- Holds a foam bumper round one propeller of a toy quadcopter and keeps knocks off the blades.
- Datum: rotor axis at the height of the arm's axis; X along the arm toward the body, Z up, mm.
- Propeller: 124 across, turning between Z 11 and 20.
- Bumper: stretched on from outside; its foot is 6.6 high, centred at Z 13.2, and reaches in to radius 67.4.
- Arm: an 8.6 tube, free from X 57.5 to 68.5, with square ledges facing down at Z −2.8. Under it runs a keel 3.5 wide, down to Z −6.1, with the motor's leads in it.
- Motor pod: two cups 3.5 across at radius 12.5, at 120° and 240°, floors at Z 2, each with a slot outward, 2.4 wide at its top (Z 6) and 1.4 at the floor. A 1.4 screw comes up through each floor.
- Load: 17 N inward on the bumper, at 135° or 225°, when it meets a wall; the blades must stay free.
- 400,000 a year.

Staying round under 17 N matters most, so I use polypropylene with 30 % glass. The rim is a channel 8.4 mm high: a 0.8 mm wall at its waist, with thick lips out to radius 69.8, where they stiffen it best. Its inside radius of 65.3 mm leaves just over 3 mm to the blades. The channel's mouth is 6 mm high, so the bumper's foot sits 0.3 mm tight on each side.

Three supports hold it. Two spokes, 2.2 mm wide, run low under the blades and rise to the rim only near the tips; each ends in a boss screwed into its cup. The third is a collar that snaps over the arm. Its 0.7 mm hooks are only on the 6 mm nearest the rotor, because the web to the rim keeps the rest from spreading.

It is injection moulded, with four slides for the channel. The inboard slide also cores the collar.

CAD program (FreeCAD, mm):

```python
"""Rim. The arm's axis, the brief's Z 0, is at Z 24 here."""

import math
import FreeCAD as App
import Part
from FreeCAD import Vector

DRAFT = 1  # degrees
SMALL_PILOT = 1.1
SMALL_BOSS = 3.4
SMALL_PILOT_DEPTH = 3.8
ARM_Z = 24  # height of the arm's axis
ARM_D = 8.6
GUARD_TOP = 30.8
LUG_R = 12.5
LUG_TOP = 30
LUG_SEAT = 26
SPOKE_ANGLES = (120, 240)
RING_Z = 37.2
RIM_R, RIM_LIP_R = 65.3, 69.8
RIM_HALF, RIM_WALL, WAIST_Z = 4.2, 0.8, 35.9  # the rim is narrowest at its waist
RIM_FACE = [(RIM_LIP_R, RIM_HALF), (69.3, RIM_HALF), (68.2, 3.6), (66.1, 2.4), (65.35, 1.7)]
RIM_FLOOR = [(RIM_LIP_R, 3), (69.3, 2.95), (68.4, 2.8), (66.6, 1.75), (66.15, 1.4)]
SPOKE_W, SPOKE_CROWN, SPOKE_DRAFT = 2.2, 0.5, 7
SPOKE_ROWS = [  # radius, and the heights of the widest line and the lower edge: low under the blades, then up to the rim
    (LUG_R, LUG_TOP, LUG_SEAT),
    (59, 31.8, 30),
    (RIM_R, WAIST_Z, 31.6),
    (68.4, WAIST_Z, 33.3),
]
COLLAR_X, COLLAR_END, COLLAR_D, COLLAR_PLAY, COLLAR_WEB = 57.5, 68.5, 10.7, 0.04, 1.3
LEDGE_Z, HOOK, HOOK_H, HOOK_PLAY = ARM_Z - 2.8, 0.7, 1.4, 0.1  # the collar's legs hook under square ledges of the arm
HOOK_L = 6  # only its free end has hooks: under the web it can't spread

ORIGIN, AXIS_Z = Vector(0, 0, 0), Vector(0, 0, 1)


def tan(degrees):
    return math.tan(math.radians(degrees))


def pillar(d, z0, z1, draft=DRAFT):
    """A boss or a hole on the Z axis: d across at z0, narrowing toward z1."""
    height, base, direction = abs(z1 - z0), Vector(0, 0, z0), Vector(0, 0, z1 - z0)
    if draft:
        return Part.makeCone(d / 2, d / 2 - height * tan(draft), height, base, direction)
    return Part.makeCylinder(d / 2, height, base, direction)


def polygon(points):
    return Part.Face(Part.makePolygon([*points, points[0]]))


def mirrored(points):
    """The right half of an outline, followed by its left half."""
    return [*points, *((-x, y) for x, y in reversed(points) if x)]


def arch(right):
    """A bar as long as the collar: a half round above the arm's axis, and below it the outline whose right half is given from the top down."""
    r = right[0][0]
    legs = Part.makePolygon([Vector(COLLAR_X, y, z) for y, z in mirrored(right)])
    top = Part.Arc(Vector(COLLAR_X, -r, ARM_Z), Vector(COLLAR_X, 0, ARM_Z + r), Vector(COLLAR_X, r, ARM_Z)).toShape()
    return Part.Face(Part.Wire([*legs.Edges, top])).extrude(Vector(COLLAR_END - COLLAR_X, 0, 0))


LUGS = [Vector(LUG_R * math.cos(math.radians(a)), LUG_R * math.sin(math.radians(a)), 0) for a in SPOKE_ANGLES]


def rim_line(depth):
    """The rim's section from its lower lip to its upper one: depth 0 is the face toward the propeller, 1 the floor of the channel."""
    half = [(r + depth * (floor_r - r), z + depth * (floor_z - z)) for (r, z), (floor_r, floor_z) in zip(RIM_FACE, RIM_FLOOR)]
    line = [*((r, RING_Z - z) for r, z in half), (RIM_R + depth * RIM_WALL, WAIST_Z), *((r, RING_Z + z) for r, z in half[::-1])]
    return [Vector(r, 0, z) for r, z in line]


def collar_room():
    """The collar's bore, its two square hooks and the mouth by which it snaps over the arm."""
    r, hook_z = (ARM_D + COLLAR_PLAY) / 2, LEDGE_Z - HOOK_PLAY
    right = [(r, ARM_Z), (r, hook_z), (r - HOOK, hook_z), (r - HOOK, hook_z - 0.5), (r, hook_z - HOOK_H), (r, ARM_Z - COLLAR_D)]
    mouth = Part.makeBox(COLLAR_END - COLLAR_X - HOOK_L, 2 * r, COLLAR_D, Vector(COLLAR_X + HOOK_L, -r, ARM_Z - COLLAR_D))
    return arch(right).fuse(mouth).removeSplitter()


def collar_web():
    """The web between collar and rim, with a pad that levels the rim's lower lip above the collar."""
    lip_z, back, half = RING_Z - RIM_HALF, RIM_R + COLLAR_WEB, COLLAR_D / 2 + 0.1
    side = [(RIM_R - 0.6, ARM_Z), (back, ARM_Z), (back, lip_z), (RIM_FACE[1][0], lip_z), (RIM_FACE[1][0], WAIST_Z), (RIM_R - 0.35, WAIST_Z)]
    front = [(-half, ARM_Z), (half, ARM_Z), (half + 0.3, RING_Z), (-half - 0.3, RING_Z)]
    web = polygon([Vector(x, -COLLAR_D, z) for x, z in side]).extrude(Vector(0, 2 * COLLAR_D, 0))
    return web.common(polygon([Vector(0, y, z) for y, z in front]).extrude(Vector(RIM_LIP_R, 0, 0)))


def spoke_section(r, widest_z, low_z):
    half = SPOKE_W / 2
    right = [(half - (widest_z - low_z) * tan(SPOKE_DRAFT), low_z), (half, widest_z), (half - SPOKE_CROWN, widest_z + SPOKE_CROWN)]
    points = [Vector(r, y, z) for y, z in mirrored(right)]
    return Part.makePolygon([*points, points[0]])


spoke = Part.makeLoft([spoke_section(*row) for row in SPOKE_ROWS], True, True)

# spokes and web run in under the lower lip, and leave the channel free
rim = collar_web().fuse([spoke.rotated(ORIGIN, AXIS_Z, angle) for angle in SPOKE_ANGLES])
rim = rim.cut(polygon(rim_line(0.5)).revolve(ORIGIN, AXIS_Z, 360))
ring = polygon([*rim_line(1), *rim_line(0)[::-1]]).revolve(ORIGIN, AXIS_Z, 360)
rim = rim.fuse(ring).removeSplitter()

# each spoke has a boss that is screwed into a cup of the pod
for lug in LUGS:
    rim = rim.fuse(pillar(SMALL_BOSS, LUG_TOP, LUG_SEAT).translated(lug))
    rim = rim.fuse(pillar(SMALL_BOSS, LUG_TOP, GUARD_TOP, 10).translated(lug))
    rim = rim.cut(pillar(SMALL_PILOT, LUG_SEAT, LUG_SEAT + SMALL_PILOT_DEPTH, 0).translated(lug))

# collar, hung from the rim by a web
collar = arch([(COLLAR_D / 2, ARM_Z), (COLLAR_D / 2 - 0.1, LEDGE_Z - HOOK_PLAY - HOOK_H)])
rim = rim.fuse(collar).removeSplitter()
rim = rim.cut(collar_room())

result = rim.removeSplitter()
Part.show(result)
```
